- Guides the slide that pulls a roughness detector over the work. A skid on the work is the measuring reference, so the slide may tilt by up to 0.05°.
- Datum: front face of the drive unit; x runs along this part.
- Frame: a 3.00 mm bore through each end block, at x = 4 to 11.8 and 103.1 to 111. An M2 thread meets each bore from below, at x = 8 and 107. Plates close the bores at x = 4 and 111.
- Slide: bronze, with two 3.00 mm bores, 61 mm between their middles and 70 mm over their ends. It travels 21 mm at up to 1 mm/s.
- Assembly: the slide is already in the frame, and this part is pushed in lengthwise through all four bores.
- Worst load: a stalled drive pulls the slide with 28 N, 12.5 mm from this part's axis.
- Grease film for life, some dust; 10,000 a year.

All four bores are alike and the shaft must pass through them, so it has one diameter from end to end, with 0.3 mm chamfers to find the holes.

It is ground to 2.97 mm. The 0.03 mm of play lets the slide run freely, and over 70 mm allows a tilt of 0.03 / 70, or 0.025°, half of what is permitted.

The length is 106 mm, 0.5 mm short of the plate at each end, so the plates seat on the frame and not on the shaft. About 7 mm still lies in each end block, where a set screw from below holds it.

A stalled drive loads each slide bore with 28 x 12.5 / 61 = 5.7 N. Even in the middle of the 91 mm span that gives 5.7 x 91 / 4 = 130 N·mm, or about 50 MPa.

So wear matters more than strength. Hardened 420 stainless outlasts the bronze that runs on it, and needs no plating that would alter the ground size.

CAD program (CadQuery, mm):

```python
"""Main shaft. z runs along it, toward the drive unit's rear; z = 0 is its front end, at x = 4.5."""

import cadquery as cq

SHAFT_D = 3
SHAFT_PLAY = 0.03
MAIN_SHAFT_X = (4.5, 110.5)

d = SHAFT_D - SHAFT_PLAY
length = MAIN_SHAFT_X[1] - MAIN_SHAFT_X[0]

result = cq.Workplane("XY").circle(d / 2).extrude(length).edges("%CIRCLE").chamfer(d / 10)
```
